- Covers the dust-bag chamber of a suction dock; the owner opens it by hand to change the bag.
- Datum: middle of the dock on the floor; y rearward, z up.
- Dock's rim: z 244, a rounded outline of 233.6 × 149.6.
- Hinge: a fixed lug, 31.6 wide, in the middle of the rear edge. A 2 mm steel pin stands out of each side to x ±26, at y 78.3, z 247.
- It must stop at 100° open, against a bracket below the hinge with its rear face at y 74.5, out to x ±46.
- Closed, it presses a safety switch at (−75, −3) down to z 242.
- A ribbed inner skin, 217 × 133, will be welded beneath, from z 248.2 down to 244.4.
- A rubber lip seal, 227 × 143 at its lip, will be glued beneath, round that skin. It closes on the chamber's own rim, at z 246.2 inside the skirt.
- Allow for 0.2 bar of vacuum below.
- Total height of the dock: at most 280. 100,000 a year.

Vacuum is the real load. Over a 143 mm span, 0.02 × 143² / 8 = 51 N·mm per mm of width. The 3.5 mm top then sees 6 × 51 / 3.5² = 25 MPa by itself, and less once the inner skin is welded on. ABS carries that and gives a good visible surface.

- **Outline:** it matches the rim to within 0.1 mm a side, with a 0.3 mm gap below and a top at z 252. The skirt is 2.3 mm thick.
- **Hinge:** a 30 mm knuckle on each side of the lug. The bores fit the pins at their inner ends and are relieved beyond. Pockets core the outer 18 mm of each knuckle against sink marks. The inner 12 mm, which bears on the pin, stays solid, about 5 mm thick, and may sink slightly.
- **Stop:** the knuckles' heels stand 6.7 mm behind the pin and meet the bracket at 100°.
- **Switch:** a 4 mm post reaches down to z 242.
- **Grip:** a tab, 42 mm wide, hangs 4 mm at the front.

Two side pins in the mould form the hinge bores.

CAD program (CadQuery, mm):

```python
"""Dock lid."""

from math import acos, atan2, cos, radians, sin, tan
import cadquery as cq

DRAFT = 0.6                      # on every moulded wall
LEAN = tan(radians(DRAFT))
PIN_FREE = 2.15
DOCK_A = 118
DOCK_B = 76
DOCK_FRONT_R, DOCK_CORNER_R, DOCK_SIDE_R = 420, 48, 140
SEAM = 127
SLEEVE_TOP = 244
DOCK_TOP = 252
TAB_W = 42
TAB_H = 4
LID_UNDER = 248.2
RISER_AT = (-78, -3)
HOLDER_X = -59
HOLDER_TOP = 232
HINGE_Y, HINGE_Z, HINGE_X, KNUCKLE_W, HINGE_PIN_L, LID_OPEN = DOCK_B + 2.3, 247, 16, 30, 20, 100
BRACKET_Y = DOCK_B - 1.5


def block(x0, x1, y0, y1, z0, z1):
    """A block that has its full size at level z0 and narrows by the draft toward z1."""
    return (
        cq.Workplane("XY", origin=((x0 + x1) / 2, (y0 + y1) / 2, z0))
        .rect(x1 - x0, y1 - y0)
        .extrude(z1 - z0, taper=DRAFT)
    )


def both(solid):
    return solid.mirror("YZ", union=True)


def dock_corner():
    """The centre of the corner arcs, which touch the front's and the side's arcs."""
    front, side = cq.Vector(0, DOCK_B - DOCK_FRONT_R), cq.Vector(DOCK_A - DOCK_SIDE_R, 0)
    span = side - front
    a, b, d = DOCK_FRONT_R - DOCK_CORNER_R, DOCK_SIDE_R - DOCK_CORNER_R, span.Length
    angle = atan2(span.y, span.x) - acos((a * a + d * d - b * b) / (2 * a * d))
    return front, side, front + cq.Vector(a * cos(angle), a * sin(angle))


def dock_plan(inset, z):
    front, side, corner = dock_corner()
    p, q = [corner + (corner - c).normalized() * (DOCK_CORNER_R - inset) for c in (front, side)]
    ring = [(-p.x, p.y), (p.x, p.y), (q.x, q.y), (q.x, -q.y), (p.x, -p.y), (-p.x, -p.y), (-q.x, -q.y), (-q.x, q.y)]
    plan = cq.Workplane("XY", origin=(0, 0, z)).moveTo(*ring[0])
    for k, r in enumerate([DOCK_FRONT_R, DOCK_CORNER_R, DOCK_SIDE_R, DOCK_CORNER_R] * 2):
        plan = plan.radiusArc(ring[(k + 1) % 8], r - inset)
    return plan.close()


def dock_prism(inset, a, b):
    """The dock's plan at level a, drawn to level b and narrowing by the draft."""
    wires = [dock_plan(inset, a).val(), dock_plan(inset + abs(b - a) * LEAN, b).val()]
    return cq.Workplane(obj=cq.Solid.makeLoft(wires, True))


def finger_tab():
    """The lid's finger tab, below the front edge."""
    w, z = TAB_W / 2, SLEEVE_TOP + 0.3
    return (
        cq.Workplane("XZ", origin=(0, -60, 0))
        .polyline([(-w, z), (-w + 4, z - TAB_H), (w - 4, z - TAB_H), (w, z)])
        .close()
        .extrude(30)
        .intersect(dock_prism(LID_INSET - 0.1, z, z - TAB_H))
        .intersect(block(-30, 30, -90, -DOCK_B + 3, z, z - TAB_H))
    )


def knuckle(x0, x1, heel):
    """A hinge lug from the rear edge out round the pin."""
    low = SLEEVE_TOP + 0.3
    side = [
        (DOCK_B - 6, low),
        (HINGE_Y + heel, low),
        (HINGE_Y + heel - 0.05, low + 1.8),
        (HINGE_Y + 1.6, HINGE_Z + 2.4),
        (DOCK_B - 3, DOCK_TOP - 0.9),
        (DOCK_B - 6, DOCK_TOP - 0.9),
    ]
    return (
        cq.Workplane("YZ", origin=(x0 - 1, 0, 0))
        .polyline(side)
        .close()
        .extrude(x1 - x0 + 2)
        .intersect(block(x0, x1, 60, 90, low, DOCK_TOP))
    )


LID_INSET = (SLEEVE_TOP - SEAM) * LEAN


def lid_heel():
    """How far the knuckle's heel stands behind the pin, so that it meets the bracket with the lid open."""
    a, under = radians(LID_OPEN), HINGE_Z - SLEEVE_TOP - 0.3
    wall = HINGE_Y - BRACKET_Y + 3 * LEAN
    return (wall - under * sin(a)) / -cos(a)


def lid_notch():
    return block(-HINGE_X - 0.05, HINGE_X + 0.05, 60, 90, SLEEVE_TOP, LID_UNDER)


def knuckle_bore(end):
    """It fits the pin at its inner end and is relieved beyond."""
    step = HINGE_X + HINGE_PIN_L / 2
    fit = cq.Workplane("YZ", origin=(HINGE_X - 1, HINGE_Y, HINGE_Z)).circle(PIN_FREE / 2).extrude(step - HINGE_X + 1)
    relief = cq.Workplane("YZ", origin=(step, HINGE_Y, HINGE_Z)).circle(2.7 / 2).extrude(end - step)
    return fit.union(relief)


low = SLEEVE_TOP + 0.3
lid = (
    dock_prism(LID_INSET - 0.1, low, DOCK_TOP)
    .faces(">Z")
    .edges()
    .fillet(0.8)
    .cut(dock_plan(LID_INSET + 2.4, DOCK_TOP - 0.3).extrude(0.4))
    .union(finger_tab())
    .union(both(knuckle(HINGE_X, HINGE_X + KNUCKLE_W, lid_heel())))
    .cut(dock_prism(LID_INSET + 2.2, low, LID_UNDER))
    .cut(lid_notch())
    .cut(both(knuckle_bore(HINGE_X + KNUCKLE_W + 1)))
)

# cores the knuckles out
for x in (12, 21):
    lid = lid.cut(both(block(HINGE_X + x, HINGE_X + x + 6.6, HINGE_Y - 5, HINGE_Y - 2.6, low, LID_UNDER)))

# presses the interlock switch
post_h = DOCK_TOP - 2 - (HOLDER_TOP + 10)
post = cq.Solid.makeCone(
    2, 2 - post_h * LEAN, post_h, cq.Vector(HOLDER_X - 16, RISER_AT[1], DOCK_TOP - 2), cq.Vector(0, 0, -1)
)

result = lid.union(cq.Workplane(obj=post))
```
